Behind the front cover of our delivery robot sit a depth camera (90 x 25 x 25 mm, 75 g) and a range sensor (64 x 12 x 22 mm, 18 g). They look out through two windows, and I need one mount for both.

Heights are from the base plate's top. The camera's axis is at 93 mm and the sensor's at 133 mm, both on the robot's centreline and looking level. Their backs lie in one upright plane, 32 mm behind the cover's inside. Each has two M3 threads in its back, 45 mm apart, and its plug leaves from the middle of the back.

The base plate has two M4 threads, 60 mm apart and 20 mm behind that plane. A circuit board begins 40 mm behind it, and a cover closes the space at 142 mm. Dry indoor use, 50 robots a year.

Both sensors have their backs in one plane, so a single bent L carries them: a foot on the base plate and an upright behind the sensors. At 93 g of load, stiffness is no problem. I use 3 mm 5052 aluminium, laser-cut, bent once and tumbled to take off the edges.

The holes for both sensors are cut in one flat face, so camera and range sensor are aligned to each other by the laser and not at assembly. The upright is 100 mm wide, a little more than the camera, and 140 mm high, which leaves 2 mm under the cover.

A 22 mm wide window runs up the middle behind both sensors for their plugs, and the M3 screws sit on either side of it. The foot reaches 32 mm back, 8 mm short of the board. Both sensors are screwed on at the bench, and the stand goes in as a unit.

The model, in CadQuery:

```python
"""Camera stand.

Heights here count from the ground, so the base plate's top is at z = 28 (FLOOR_Z). The front is -y, and the sensors' backs lie at y = -380 (STAND_Y).
"""

import cadquery as cq

APRON_Z = 25
WINDOW_Z = 121
T, BEND_R = 3, 3
FLOOR_Z = APRON_Z + T
STAND_Y, STAND_W, STAND_FOOT, STAND_TOP, STAND_HOLES, CAMERA_HOLES = -380, 100, 32, 168, 60, 45
RANGE_EYE_Z = 161
CLEAR = {3: 3.4, 4: 4.5, 5: 5.5, 6: 6.6, 8: 9}  # ISO 273, medium
SIDES = (1, -1)

STAND_SCREWS = [(s * STAND_HOLES / 2, STAND_Y + STAND_FOOT - 12) for s in SIDES]


def window(x, y, radius=10):
    """A rounded opening between two x and two y."""
    return (
        cq.Sketch()
        .push([(sum(x) / 2, sum(y) / 2)])
        .rect(abs(x[1] - x[0]), abs(y[1] - y[0]))
        .reset()
        .vertices()
        .fillet(radius)
    )


EYE_SCREWS = [(s * CAMERA_HOLES / 2, z) for z in (WINDOW_Z, RANGE_EYE_Z) for s in SIDES]
STAND_FACE = cq.Workplane("XZ", origin=(0, STAND_Y, 0))

stand = (
    cq.Workplane("YZ")
    .polyline([
        (STAND_Y, FLOOR_Z),
        (STAND_Y + STAND_FOOT, FLOOR_Z),
        (STAND_Y + STAND_FOOT, FLOOR_Z + T),
        (STAND_Y + T, FLOOR_Z + T),
        (STAND_Y + T, STAND_TOP),
        (STAND_Y, STAND_TOP),
    ])
    .close()
    .extrude(STAND_W / 2, both=True)
)
stand = stand.edges(cq.selectors.NearestToPointSelector((0, STAND_Y, FLOOR_Z))).fillet(BEND_R + T)
stand = stand.edges(cq.selectors.NearestToPointSelector((0, STAND_Y + T, FLOOR_Z + T))).fillet(BEND_R)

stand = (
    stand
    .copyWorkplane(cq.Workplane("XY", origin=(0, 0, FLOOR_Z + T)))
    .pushPoints(STAND_SCREWS)
    .hole(CLEAR[4], T)
    .copyWorkplane(STAND_FACE)
    .pushPoints(EYE_SCREWS)
    .circle(CLEAR[3] / 2)
    .cutBlind(-T)
    .copyWorkplane(STAND_FACE)
    .placeSketch(window((-11, 11), (WINDOW_Z - 8, RANGE_EYE_Z + 3), 4))  # for the plugs
    .cutBlind(-T)
)

result = stand
```
